This box holds the buttons at the handle of a board lifter. It works in wood and gypsum dust, so everything except its open top must be tight.

Datum: centre of the top rim, x to the right, y toward the bracket, z up. A screwed panel with a gasket closes the top. Four 22 mm fittings hang from it at (±80, 14), (48, -18) and (-48, -18); each reaches 36 mm below the rim, and its nut is 25 mm across flats. Two bars, 10 mm wide and 8 mm deep, are welded inside along the long walls to take the panel's screws. The bracket meets the outside of the back wall with M5 screws at x = 33, z = -16 and -38; allow 6.4 mm holes for clinch nuts. One cable enters by an M16 gland in the same wall. At the handle's lowest position a board passes underneath, so stay within 80 mm of depth. Quantity: 150 a year.

A folded pan suits this: one blank, four walls turned up, four corners welded tight. At this volume it needs no mould. I take 2 mm 5052-H32, light because it hangs at the end of a long arm, and thick enough for clinch nuts.

The fittings and the two bars set the plan size. At 210 x 94 mm the nuts clear the bars by about 3 mm and the end walls by 9 mm. The depth is 72 mm, inside the limit. Below the fittings 34 mm remain for the cable to fan out.

The gland's 16.5 mm hole is at x = -42 and z = -48 in the back wall. There its nut lies below the fittings, and well away from the bracket's two 6.4 mm holes on the right. No other wall is pierced. Powder coating comes after the corners and bars are welded.

The model, in OpenSCAD:

```openscad
// Control housing.

$fn = 96;

CORNER_GAP = 0.25;
CONTROL_L = 210;
CONTROL_W = 94;
CONTROL_H = 72;
CONTROL_T = 2;
CONTROL_R = 2;
CONTROL_GLAND = [-42, -48];
HANGER_FOOT_X = 33;
HANGER_FOOT_Z = [-16, -38];
CLINCH_HOLE = 6.4;
GLAND_HOLE = 16.5;

// A rectangle on y = 0 with its two lower corners rounded.
module round_bottom(width, height, r) {
    hull() {
        for (side = [-1, 1])
            translate([side * (width / 2 - r), r]) circle(r);
        translate([-width / 2, r]) square([width, height - r]);
    }
}

// The section of a sheet that is folded square: t thick, r inside each bend.
module strip(width, depth, t, r) {
    difference() {
        round_bottom(width, depth, r + t);
        translate([0, t]) round_bottom(width - 2 * t, depth, r);
    }
}

// A box centred in x and y that stands on z = 0.
module block(length, width, height) {
    translate([-length / 2, -width / 2, 0]) cube([length, width, height]);
}

// A pan on z = 0 with four walls folded up.
module tray(length, width, depth, t, r) {
    // the welds that fill each corner's gap and bend relief are not drawn
    rotate([90, 0, 90])
        linear_extrude(length - 2 * (r + t), center = true)
            strip(width, depth, t, r);
    rotate([90, 0, 0])
        linear_extrude(width - 2 * (r + t), center = true)
            strip(length, depth, t, r);
    for (side = [-1, 1]) {
        translate([0, side * (width - t) / 2, r + t])
            block(length, t, depth - r - t);
        translate([side * (length - t) / 2, 0, r + t])
            block(t, width - 2 * t - 2 * CORNER_GAP, depth - r - t);
    }
}

// A hole through the wall on +y, at p = [x, z].
module wall_hole(d, p) {
    translate([p[0], CONTROL_W, p[1]])
        rotate([90, 0, 0]) cylinder(d = d, h = CONTROL_W);
}

difference() {
    translate([0, 0, -CONTROL_H])
        tray(CONTROL_L, CONTROL_W, CONTROL_H, CONTROL_T, CONTROL_R);
    for (z = HANGER_FOOT_Z)
        wall_hole(CLINCH_HOLE, [HANGER_FOOT_X, z]);
    wall_hole(GLAND_HOLE, CONTROL_GLAND);
}
```
